- A ducted propeller for an underwater thruster that must push 60 N either way at 3,100 rpm. Torque is 0.6 N m, 1.0 N m at peak.
- 600 a year, in sea water.
- Datum: the end face of the motor's nose, which doesn't turn. Distances run outward along the shaft.
- The shaft is 5.98 mm across up to 16.6 mm and tapers to 5 mm at 18 mm. Beyond that, an M5 thread takes a washer and lock nut.
- A 2 x 12 mm cross pin goes through the shaft at 3 mm.
- The duct's bore is 100 mm at the nose and widens to 101 mm at the outlet.
- A fixed guard begins at 21 mm.
- The blades should work alike in both directions.

Six hundred a year pays for a mould, and PA6-GF30 doesn't corrode. The mould opens along the shaft, so the three blades must not overlap in that view. Each covers about 56° of its 120°, and no slides are needed. Between the blades the hub tapers from 11.7 mm radius at the nose end to 11.5 mm at the other. Under the blades only the mould's nose-side half can shape it, and the same taper would catch that half by up to 0.14 mm. There the hub tapers the other way, to 11.3 mm at the nose end.

The diameter is 98 mm, which leaves a little over 1 mm to the duct. Pitch is 65 mm. The blade section is the same on both faces and both edges, for equal work in reverse. Along the shaft it thins from about 5.4 mm at the hub to under 2 mm at the tip. Root stress is estimated at 18 MPa, to be tested.

The hub is 18 mm long and starts 1 mm off the nose, so it ends 1 mm past the shaft's step and the nut clamps it. A slot fits over the pin. At 1.0 N m each end of the pin presses with 111 N on about 6 mm², or 19 MPa. A ring-shaped core 15 mm deep keeps the hub's walls between 2.3 and 3.5 mm, against sinking. The bore is drilled to 6.1 mm.

The model, in build123d:

```python
"""Propeller. z runs outward from the hub's inner end, 1 mm off the nose's end face; PROP_Z and PIN_Z count from 106 mm behind that face."""

import functools
import math
from build123d import *

STANDING = (Align.CENTER, Align.CENTER, Align.MIN)
SIDES = (-1, 1)  # a blade's two faces
PROP_D, PROP_PITCH, BLADES, PROP_Z, PROP_HUB_R, PROP_HUB_L, BLADE_Z = 98, 65, 3, 107, 11.7, 18, 10
PROP_HUB_TIP_R, PROP_HUB_FOOT_R, PROP_BORE = 11.5, 11.3, 6.1  # the foot is the hub's nose end under a blade
BLADE_ROWS = [(6, 6.4), (14, 5), (22, 3.4), (31, 2.4), (41, 2), (52, 1.7)]  # radius, thickness along the shaft
BLADE_PLAN = [(9.2, -4.6), (47, -25, 7), (56, 0), (47, 25, 7), (9.2, 4.6)]
PIN_D, PIN_L, PIN_Z = 2, 12, 109


def outline(corners):
    """A face through (u, v) or (u, v, corner radius)."""
    points = [Vector(c[0], c[1]) for c in corners]
    turns = []
    for k, c in enumerate(corners):
        here = points[k]
        back, on = (points[k - 1] - here).normalized(), (points[(k + 1) % len(points)] - here).normalized()
        r, half = c[2] if len(c) > 2 else 0, math.radians(back.get_angle(on)) / 2
        turns.append([here + back * r / math.tan(half), here + (back + on).normalized() * (r / math.sin(half) - r), here + on * r / math.tan(half)] if r else [here])
    edges = [Edge.make_three_point_arc(*t) for t in turns if len(t) == 3]
    edges += [Edge.make_line(turns[k - 1][-1], t[0]) for k, t in enumerate(turns) if (turns[k - 1][-1] - t[0]).length > 1e-6]
    face = Face(Wire(edges))
    return face if face.normal_at().Z > 0 else -face


def turned(profile, mode=Mode.ADD):
    """Revolves an (r, z) profile about z."""
    revolve(Plane.XZ * outline(profile), Axis.Z, mode=mode)


@functools.cache
def blade_sheet():
    """The screw surface with its thickness, wider than a blade."""
    sections = []
    for r, thick in BLADE_ROWS:
        half = 2 + 0.56 * r
        rise = PROP_PITCH * math.atan(half / r) / (2 * math.pi)
        lead, trail = Vector(r, half, BLADE_Z + rise), Vector(r, -half, BLADE_Z - rise)
        land, belly = Vector(0, 0, 0.45), Vector(0, 0, thick / 2)
        sections.append(Wire([*[Edge.make_spline([lead + land * s, Vector(r, 0, BLADE_Z) + belly * s, trail + land * s], parameters=[0, 0.5, 1]) for s in SIDES],
                              *[Edge.make_line(p - land, p + land) for p in (lead, trail)]]))
    return Solid.make_loft(sections)


@functools.cache
def blade_plan():
    """A blade's outline as seen along the shaft, over the hub's length."""
    with BuildPart() as plan:
        with BuildSketch():
            add(outline(BLADE_PLAN))
            Circle(PROP_D / 2, mode=Mode.INTERSECT)
        extrude(amount=PROP_HUB_L)
    return plan.part


def hub_relief():
    """What is cut from the hub under a blade, so that it narrows toward the nose and leaves the mould's nose-side half. The cut's sloping top lies inside the blade."""
    with BuildPart() as relief:
        add(blade_plan())
        Cone(PROP_HUB_FOOT_R, PROP_HUB_TIP_R, PROP_HUB_L, align=STANDING, mode=Mode.SUBTRACT)
        split(bisect_by=Plane((0, 0, BLADE_Z), z_dir=(0, -PROP_PITCH, 2 * math.pi * PROP_HUB_R)), keep=Keep.BOTTOM)
    return relief.part


def propeller_hub():
    """As moulded, with a drafted bore and the slot for the drive pin."""
    with BuildPart() as hub:
        turned([(2.9, 0), (6.2, 0), (6.5, PROP_HUB_L - 3), (8.7, PROP_HUB_L - 3), (9, 0), (PROP_HUB_R, 0), (PROP_HUB_TIP_R, PROP_HUB_L), (2.7, PROP_HUB_L)])  # coring
        Box(PIN_D + 0.1, PIN_L + 3, PIN_Z - PROP_Z + PIN_D / 2, align=STANDING, mode=Mode.SUBTRACT)
    return hub.part


blade = blade_sheet() & blade_plan()
relief = hub_relief()
with BuildPart() as propeller:
    add(propeller_hub())
    Hole(PROP_BORE / 2)
    with PolarLocations(0, BLADES):
        add(relief, mode=Mode.SUBTRACT)
        add(blade)

result = propeller.part
```
